- Connects a robot's head to the turning spindle of its neck. 150 a year.
- Datum: spindle axis, and the top of the neck's sleeve, which is 38 mm across.
- The spindle is 23.8 mm across and ends 38 mm above the datum. From 1 mm up it has a flat facing forward, 10 mm from the axis, with M3 threads 18 and 30 mm up.
- Cables come out of the spindle's open top.
- The head's shell begins 2 mm above the datum. Its underside slopes: the edge of its 38.5 mm hole lies 3 mm above the datum in front and 14 mm behind. Inside, two bosses for 3.5 mm screws stand 18 mm behind the axis, 30 mm up and 50 mm apart, facing forward.
- Load: a head of under 1 kg, and 12 N m about the axis if someone pulls at it.
- What shows below the shell, up to 14 mm from behind, should match the white neck.

The piece has to be a tube round the spindle and a flange across it, with screws from the front into both. Printed in nylon it is a single piece without tools, which suits 150 a year; it is filled and painted white.

The tube is 38 mm across, to continue the neck, and 38 mm tall, to end level with the spindle and leave the cables free. Its bore is 24.1 mm. Inside, a pad 14 mm wide and 36 mm tall bears on the spindle's flat, so torque goes through the flat and not through the two M3 screws alone. At 12 N m the pad's edge sees roughly 25 MPa, and the wall in front of it bends as well, so a pull test has to prove it.

In front the tube is cut flat 16 mm from the axis, to seat the screw heads. Behind, a rounded flange of 63 x 13 x 8 mm lies against the shell's bosses. 12 N m over 50 mm puts 240 N on it at each boss, just under 9 mm from the tube, and bends it to about 15 MPa. A flange of 5 mm would meet the tube 11 mm from the boss and bend to about 49 MPa, which is all that printed nylon bears. Its screws are 3.5 x 16 mm, and reach 8 mm into the bosses.

The model, in FreeCAD:

```python
"""Head mount. The top of the neck: it passes through the shell, is screwed to it, and sits on the spindle.
The front is -y; z = 0 is the middle of the face, 74 above the top of the neck's sleeve."""

import FreeCAD as App
import Part
from FreeCAD import Vector

SIDES = (1, -1)  # left, right
CLEAR = {2: 2.4, 3: 3.4, 4: 4.5, 5: 5.5, 6: 6.6, 8: 9}  # clearance holes
HEAD_Z = 1002
MOUNT_Y, MOUNT_T, MOUNT_SCREWS = 18, 8, [(s * 25, -44) for s in SIDES]
NECK_D = 38
NECK_TOP = 928
NECK = dict(shaft=20, hollow=12, bearing=32, width=7, ring=23.8, lip=29, spigot=36, housing=50, screws=21.5, span=45, groove=19, clip=1.2)  # two 6804
SPINDLE_TOP = 966
SPINDLE_FLAT = 10
HEAD_BOSS_SCREWS = (946, 958)
FRONT = Vector(0, -1, 0)

EDGE = 0.5
SPINDLE_R, SPINDLE_FLAT_Z = NECK["ring"] / 2, NECK_TOP + 1
BOSS_FLAT = 16
BOSS_FLAT_Z = HEAD_BOSS_SCREWS[0] - 6

low, top = NECK_TOP - HEAD_Z, SPINDLE_TOP - HEAD_Z
mount = Part.makeCylinder(NECK_D / 2, top - low, Vector(0, 0, low))

x, z = MOUNT_SCREWS[0]
r = 13 / 2
a, b = Vector(-x, MOUNT_Y, z - r), Vector(x, MOUNT_Y, z - r)
c, d = Vector(x, MOUNT_Y, z + r), Vector(-x, MOUNT_Y, z + r)
slot = Part.Wire([
    Part.LineSegment(a, b).toShape(),
    Part.Arc(b, Vector(x + r, MOUNT_Y, z), c).toShape(),
    Part.LineSegment(c, d).toShape(),
    Part.Arc(d, Vector(-x - r, MOUNT_Y, z), a).toShape(),
])
plate = Part.Face(slot).extrude(FRONT * MOUNT_T)
plate = plate.cut([Part.makeCylinder(4 / 2, MOUNT_T, Vector(x, MOUNT_Y, z), FRONT) for x, z in MOUNT_SCREWS])
mount = mount.fuse(plate).removeSplitter()

mount = mount.cut(Part.makeBox(NECK_D, 10, SPINDLE_TOP - BOSS_FLAT_Z, Vector(-NECK_D / 2, -BOSS_FLAT - 10, BOSS_FLAT_Z - HEAD_Z)))

bore = SPINDLE_R + 0.15
mount = mount.cut([
    Part.makeCylinder(bore, top - low, Vector(0, 0, low)),
    Part.makeCone(bore + EDGE, bore, EDGE, Vector(0, 0, low)),
])

flat_h = SPINDLE_TOP - SPINDLE_FLAT_Z - 1
flat = Part.makeBox(14, 4, flat_h, Vector(-7, -SPINDLE_FLAT - 4, top - flat_h))  # bears on the spindle's flat
mount = mount.fuse(flat).removeSplitter()

mount = mount.cut([Part.makeCylinder(CLEAR[3] / 2, BOSS_FLAT, Vector(0, 0, z - HEAD_Z), FRONT) for z in HEAD_BOSS_SCREWS])

result = mount.removeSplitter()
Part.show(result)
```
